A corrugated plastic conduit carries the tool's leads along a moving robot arm, and this part fixes it at single points so that slack stays where it was set. The conduit is 34.5 mm outside and 31 in its grooves, which repeat every 12 mm and are 3 wide at the bottom; its axis runs 28 mm above a flat seat, 16 across, with one M4 thread in the middle. It must not creep lengthwise as the arm pulls, yet a technician should press it in and pull it out by hand in a damp greenhouse. Fifty are needed a year.

Friction alone would let the conduit creep, so the clip locks into its corrugation. A rib 2 mm wide inside the ring reaches in to 31.3 mm diameter and stands in one 3 mm groove. Beside it the bore is 34.8, just over the conduit's outside.

The ring is open at the top by 30 mm, so the 34.5 mm conduit snaps in past jaws that close beyond its middle. Jaws of about 2.3 mm can spread and the conduit gives a little too. PA12 is tough enough for that, and laser sintering forms the inner rib without a mould, which fifty a year would not repay.

The foot is 16 x 18 mm. One M4 screw sits in an 8 mm counterbore that leaves 4 mm under its head. The head ends below the bore, so the conduit covers it and does not rub on it.

The model, in CadQuery:

```python
"""Conduit clip."""

import cadquery as cq

CLEAR = {2: 2.4, 2.5: 2.9, 3: 3.4, 4: 4.5, 5: 5.5, 6: 6.6, 8: 9, 12: 13.5}  # ISO 273 clearance holes
CONDUIT_D = 34.5
CONDUIT_ROOT = 31
CLIP_H = 28
CLIP_MOUTH, CLIP_RIB = 30, 2  # the rib lies in a groove of the conduit, and holds it lengthwise

axis = cq.Workplane("YZ", origin=(0, 0, CLIP_H))

clip = (
    cq.Workplane("XY")
    .box(16, 18, 14, centered=(True, True, False))
    .edges("|Z")
    .fillet(3)
    .union(axis.circle((CONDUIT_D + 5) / 2).extrude(8, both=True))
    .cut(axis.circle((CONDUIT_ROOT + 0.3) / 2).extrude(8, both=True))
)
for side in (-1, 1):
    clip = clip.cut(
        cq.Workplane("YZ", origin=(side * CLIP_RIB / 2, 0, CLIP_H))
        .circle((CONDUIT_D + 0.3) / 2)
        .extrude(side * (8 - CLIP_RIB / 2))
    )
clip = (
    clip.cut(
        cq.Workplane("XY", origin=(0, 0, CLIP_H))
        .box(16, CLIP_MOUTH, CLIP_H, centered=(True, True, False))
    )
    .cut(cq.Workplane("XY").circle(CLEAR[4] / 2).extrude(CLIP_H))
    .cut(cq.Workplane("XY", origin=(0, 0, 4)).circle(8 / 2).extrude(CLIP_H - 4))
)

result = clip
```
